- Stands across the inside of a drone's box arm and holds one end of a fixed pivot pin, on which a motor cradle tilts.
- Datum: the middle of the arm's top; z up, y across.
- Arm walls: 3 mm thick, inner faces at y = ±17, from z = 0 to -40. Each has notches for this part, 3.1 mm wide and 4 deep, in its top and bottom edges.
- Pivot axis: along the arm at y = 0, z = 7. An M2.5 screw clamps the pin's end here, between 6 mm washers.
- A servo is screwed to the wall at y = -17. Its screws and their wooden block take up this part's plane from y = -17 to -13, z = -29.5 to -10.5. Its lead must pass through as well.
- Load: up to 10 N on the pin's end in a hard landing.
- 50 a year.

The pin sits above the arm while the servo's screws cut through the post's own plane below, so the post becomes a C: two rails joined by one stile, open toward the servo.

It is routed from 3 mm plywood. The opening runs from z = -8 to -32, which clears the screw block by 2.5 mm and passes the lead. Each rail is 8 mm deep and ends in 4 mm tabs glued into the notches of both walls, so the open side is held too. With 10 N in the middle of the top rail, 10 x 34 / 4 / 32 gives under 3 MPa.

A crest rises to the pivot. Its 6.5 mm radius supports the whole washer and leaves about 5 mm of wood round the 2.7 mm screw hole. It widens to about 25 mm at the arm's top, and 4 mm fillets ease the corners there.

CAD program (build123d, mm):

```python
"""Inner post, drawn flat: x here is the brief's y, y is its z, and the thickness runs along the arm."""

from build123d import *

PLY = 3  # the sheet as measured: every slot follows it
PLAY = 0.1  # a slot over its tab
SLOT = PLY + PLAY
RELIEF = 1.1  # radius that frees a tab's corner from the 2 mm cutter
ARM_W = 40
ARM_DEPTH = 40
ARM_INSIDE = ARM_W - 2 * PLY
PIVOT_Z = 7
POST_TAB, POST_CREST, POST_RAIL, POST_STILE = 4, 6.5, 8, 5
PIN_CLEAR = 2.7
SERVO_Z = -ARM_DEPTH / 2


def reliefs(sketch):
    """Centres of the reliefs at the square inside corners: a T-bone in a slot for one sheet, else a dog-bone."""
    face, centres = sketch.face(), []
    lines = face.edges().filter_by(GeomType.LINE)
    for corner in (Vector(v) for v in face.vertices()):
        legs = [e @ (1 - end) - corner for e in lines for end in (0, 1) if (e @ end - corner).length < 1e-4]
        if len(legs) != 2:
            continue
        short, long = sorted(legs, key=lambda leg: leg.length)
        a, b = short.normalized(), long.normalized()
        if abs(a.dot(b)) < 0.01 and not face.is_inside(corner + (a + b) * 0.2):
            widths = [leg for leg in legs if abs(leg.length - SLOT) < 0.01]
            centres.append(corner + (a + b - widths[0].normalized()) if widths else corner + (a + b) * 0.7)
    return centres


def post_outline():
    """A bulkhead of the front arm with a crest for the pivot pin; y = 0 at the arm's top."""
    with BuildSketch() as post:
        with Locations((0, PIVOT_Z)):
            Circle(POST_CREST)
        with Locations((0, -2)):
            Rectangle(4 * POST_CREST, 2)
        make_hull(post.edges())
        with Locations((0, -ARM_DEPTH / 2)):
            Rectangle(ARM_INSIDE, ARM_DEPTH)
            with GridLocations(0, ARM_DEPTH - POST_TAB, 1, 2):
                Rectangle(ARM_W, POST_TAB)
        fillet([v for v in post.vertices() if abs(v.Y) < 0.01 and abs(v.X) < ARM_INSIDE / 2 - 1], 4)
        with Locations((0, PIVOT_Z)):
            Circle(PIN_CLEAR / 2, mode=Mode.SUBTRACT)
    return post.sketch


outline = post_outline()
with BuildPart() as post:
    with BuildSketch() as sketch:
        add(outline)
        with Locations((-ARM_INSIDE / 2, SERVO_Z)):
            RectangleRounded(2 * (ARM_INSIDE - POST_STILE), ARM_DEPTH - 2 * POST_RAIL, 4, mode=Mode.SUBTRACT)  # open toward the servo's screws and lead
        with Locations(*reliefs(sketch)):
            Circle(RELIEF, mode=Mode.SUBTRACT)
    extrude(amount=PLY)

result = post.part
```
